One piece, two jobs: it closes the hollow inner side of a toy robot's left leg, and it holds that leg at both ends of an 18 mm slide in the torso. Pushed straight, the leg should let go at 3 to 6 N. 100,000 a year.

Datum: x from the toy's middle, y backward, z up from the soles. The leg's open rim lies at x 4.3, from z 0.2 to 47.6. The torso's fixed spine has its face at x 2.8, with 45 degree notches down to x 2.1 at z 41.2 and 59.2. The leg has 0.2 of side play each way.

The hollow in the foot is y −13.1 to 7.4 and z 1.3 to 8; in the thigh, y −3.6 to 2.1. A boss in the leg offers a 1.6 pilot at y −0.75, z 14, starting at x 5.8. Nothing but the hold may stand out toward the spine beyond x 3. In the torso the leg's rim reaches back to y 7, but from y 5.5 back a fixed screw pad stands out to x 3.3, at z 31.2 to 37.8.

I mould the cover in ABS and let it be its own spring. The plate is 1.3 thick and follows the leg's outline, except at the back from z 28.9 up. There it stops at y 5.3, 0.2 short of the torso's screw pad, and leaves a slit 0.5 wide into the leg's hollow, which stays hidden in the torso. Near its top a slot frees a tongue 4 mm wide, with a ridge 11.3 mm from its root that drops into the spine's notches.

With the side play taken up, the ridge climbs 0.5 mm. The tongue gives about 3.3 N/mm, so it presses with 1.7 N; over 45 degree flanks with friction near 0.35 that is about 3.5 N. Without the play it climbs 0.7 and needs about 5 N. The strain stays near 1 %, low enough for a spring used every day.

Lips in foot and thigh, 1.4 high with 0.1 of clearance, locate the plate, so a single 2 mm screw is enough. Its head sinks 1.8 deep in a thickened pad and stays clear of the torso.

The model, in CadQuery:

```python
"""Left leg cover."""

from math import radians, tan
import cadquery as cq

WALL = 1.3
PIN_DRAFT = 0.6  # of the sole
CLEAR_D = 2.2
SINK_D, SINK_DEPTH, PAD_D = 4.2, 1.8, 6.6
FOOT_H, LEG_TRAVEL = 9.2, 18
TORSO_BOTTOM = FOOT_H + LEG_TRAVEL
TORSO_BACK = 8.5
FLOOR_BACK = -7  # the torso's wall in front of the legs, along which they slide
HIP_WALL = 1.7
LEG_IN = 3
LEG_SEAM, LEG_WALL, FOOT_WALL = LEG_IN + WALL, 1.2, 1.1
FOOT_Y = (-14.2, TORSO_BACK)
FOOT_OUT = 20
SHIN_Y = (FLOOR_BACK + 0.2, 5.3)
SHIN_TOP = 19
SHIN_LEAD, SHIN_LEAD_L = 0.8, 2  # leads the shin into the torso, where it may arrive 0.5 off centre
THIGH_Y = (-4.8, 3.3)
SLIDER_Z = (TORSO_BOTTOM + HIP_WALL, 44.3)
GUIDE_Z = (TORSO_BOTTOM + 0.2, 47.6)
LEG_MID = sum(SHIN_Y) / 2
LEG_SCREW_AT, LEG_SCREW_SEAT = (LEG_MID, 14), LEG_IN + SINK_DEPTH
LEG_BOSS_END = LEG_SCREW_SEAT + 1
LIP_T, LIP_H = 1.2, 1.4
CLICK_Z, CLICK_ROOT, CLICK_END, CLICK_W, CLICK_SLOT, CLICK_H, CLICK_TIP = 41.2, 29.9, 42.6, 4, 1, 0.9, 0.3


def flank(x):
    """Workplane seen from the side: u is y, v is z, and its normal is +x."""
    return cq.Workplane("YZ", origin=(x, 0, 0))


def oblong(x, ys, zs, depth, taper=0):
    """A block drawn out from the flank at x, narrowing by the taper."""
    return (
        flank(x)
        .center(sum(ys) / 2, sum(zs) / 2)
        .rect(ys[1] - ys[0], zs[1] - zs[0])
        .extrude(depth, taper=taper)
    )


def disc(x, d, spot, depth):
    return flank(x).pushPoints([spot]).circle(d / 2).extrude(depth)


def click_profile(x, z):
    """The ridge on a leg cover's tongue, and its notch in the spine; flanks at 45 degrees let go both ways."""
    tip, base = CLICK_TIP, CLICK_TIP + CLICK_H
    return [(x - CLICK_H, z - tip), (x, z - base), (x + 0.2, z - base), (x + 0.2, z + base), (x, z + base), (x - CLICK_H, z + tip)]


def sole(x):
    """The sole's draft lifts its inner edge, so that the toy stands on the outer ones."""
    return (FOOT_OUT - x) * tan(radians(PIN_DRAFT))


def foot_room():
    return (FOOT_Y[0] + FOOT_WALL, FOOT_Y[1] - FOOT_WALL), (sole(LEG_SEAM) + FOOT_WALL, FOOT_H - FOOT_WALL - 0.1)


def make_left_leg_cover():
    """Closes the leg's inner side; the tongue at its top clicks into the spine."""
    shoulder = (SHIN_Y[0] + SHIN_LEAD, SHIN_Y[1] - SHIN_LEAD)
    steps = [(FOOT_Y, sole(LEG_IN), FOOT_H), (SHIN_Y, FOOT_H, SHIN_TOP - SHIN_LEAD_L), (shoulder, SHIN_TOP)]

    def edge(k, hip):
        upper = [(THIGH_Y, SHIN_TOP, hip), (SHIN_Y, hip, GUIDE_Z[1])]
        return [(ys[k], z) for ys, *zs in steps + upper for z in zs]

    front_edge, back_edge = edge(0, GUIDE_Z[0]), edge(1, SLIDER_Z[0])
    cover = flank(LEG_IN).polyline(front_edge + back_edge[::-1]).close().extrude(WALL)

    tongue = (LEG_MID - CLICK_W / 2, LEG_MID + CLICK_W / 2)
    slot = oblong(
        LEG_IN, (tongue[0] - CLICK_SLOT, tongue[1] + CLICK_SLOT), (CLICK_ROOT, CLICK_END + CLICK_SLOT), WALL
    ).edges("|X").fillet(0.4)
    slot = slot.cut(oblong(LEG_IN, tongue, (CLICK_ROOT - 1, CLICK_END), WALL).edges("|X").fillet(0.2))
    ridge = (
        cq.Workplane("XZ", origin=(0, tongue[1], 0))
        .polyline(click_profile(LEG_IN, CLICK_Z))
        .close()
        .extrude(CLICK_W)
    )
    cover = cover.cut(slot).union(ridge)

    # Lips that locate it in foot and thigh
    (y0, y1), (z0, z1) = foot_room()
    gap = 0.1
    lips = [
        ((y0 + gap, y0 + gap + LIP_T), (z0 + gap, z1 - gap)),
        ((y1 - gap - LIP_T, y1 - gap), (z0 + gap, z1 - gap)),
        ((THIGH_Y[0] + LEG_WALL + gap, THIGH_Y[1] - LEG_WALL - gap), (TORSO_BOTTOM - 1, TORSO_BOTTOM - 1 + LIP_T)),
    ]
    for ys, zs in lips:
        cover = cover.union(oblong(LEG_SEAM, ys, zs, LIP_H, taper=2))

    # Sunk seat for the screw
    return (
        cover.union(disc(LEG_SEAM, PAD_D, LEG_SCREW_AT, LEG_BOSS_END - LEG_SEAM))
        .cut(disc(LEG_IN, SINK_D, LEG_SCREW_AT, SINK_DEPTH))
        .cut(disc(LEG_IN, CLEAR_D, LEG_SCREW_AT, LEG_BOSS_END))
    )


result = make_left_leg_cover()
```
